A greeting robot's head turns 45 degrees each way on a hollow upright shaft, and this part holds the shaft's bearings on the neck plate. Heights are from the plate's top. The plate is 6 mm thick, with a 42.3 mm hole and four M4 threads on a 68 mm circle. The bearings are two 6805, 25 x 37 x 7, with a 20 mm spacer ring between their outer rings; the lower one starts at zero. A gear below the plate sends up a 28.5 mm collar to the lower inner ring. A flat cap, held by four M3 screws on a 46 mm circle, closes the top. A camera bracket stands 46 mm in front of the axis. Visitors may push the head with 50 N, up to 310 mm up. Indoors, 200 a year.

Both bearings have to be in line, so they share one 37 mm bore, cut in a single chucking from aluminium bar. The bore is 34 mm deep, which is 7 + 20 + 7, and the cap closes on the upper outer ring.

The push loads the upper bearing most. It acts 279.5 mm above that bearing's middle, and the middles are 27 apart: 50 x 306.5 / 27 = 568 N, little for a 6805.

A 42 mm spigot centres the housing in the plate and ends flush with its underside, clear of the gear. Its 33 mm bore leaves a 2 mm shoulder under the lower outer ring and 2.2 mm round the gear's collar. The 80 mm flange, 5 mm thick, takes the four M4 screws and stays 6 mm from the camera bracket. The body is 54 mm across, which leaves 3 mm between each M3 thread and the bore.

The part in CadQuery (millimetres):

```python
"""Neck housing."""

import math
import cadquery as cq


def sin(a):
    return math.sin(math.radians(a))


def cos(a):
    return math.cos(math.radians(a))


def ring(r, count=4, start=45):
    return [(r * cos(start + k * 360 / count), r * sin(start + k * 360 / count)) for k in range(count)]


CLEAR = {3: 3.4, 4: 4.5, 5: 5.5, 6: 6.6, 8: 9}  # clearance holes
LEAD_IN = 0.5  # chamfer on bores and shaft ends
STRIP_T = 6
PAN_BEARING, PAN_SPACER = (25, 37, 7), 20  # 6805; the neck's heights are taken from the neck plate's top
PAN_SEAT_END = 2 * PAN_BEARING[2] + PAN_SPACER
PAN_HOUSING_D, PAN_SPIGOT, PAN_FLANGE_D, PAN_FLANGE_T, PAN_THROAT = 54, 42, 80, 5, 33
PAN_HOLES = ring(34)
PAN_CAP_HOLES = ring(23, 4, 0)
PAN_CAP_THREAD = 8

d = PAN_BEARING[1]
result = (
    cq.Workplane("XY")
    .circle(PAN_FLANGE_D / 2)
    .extrude(PAN_FLANGE_T)
    .faces(">Z")
    .workplane()
    .circle(PAN_HOUSING_D / 2)
    .extrude(PAN_SEAT_END - PAN_FLANGE_T)
    .faces("<Z")
    .workplane()
    .circle(PAN_SPIGOT / 2)
    .extrude(STRIP_T)
    .faces(">Z")
    .workplane()
    .hole(d, PAN_SEAT_END)
    .faces("<Z or >Z")
    .edges()
    .chamfer(LEAD_IN)
    .faces(">Z")
    .workplane(origin=(0, 0, PAN_SEAT_END))
    .hole(PAN_THROAT)
    .pushPoints(PAN_HOLES)
    .hole(CLEAR[4])
    .pushPoints(PAN_CAP_HOLES)
    .hole(3, PAN_CAP_THREAD)
)
```
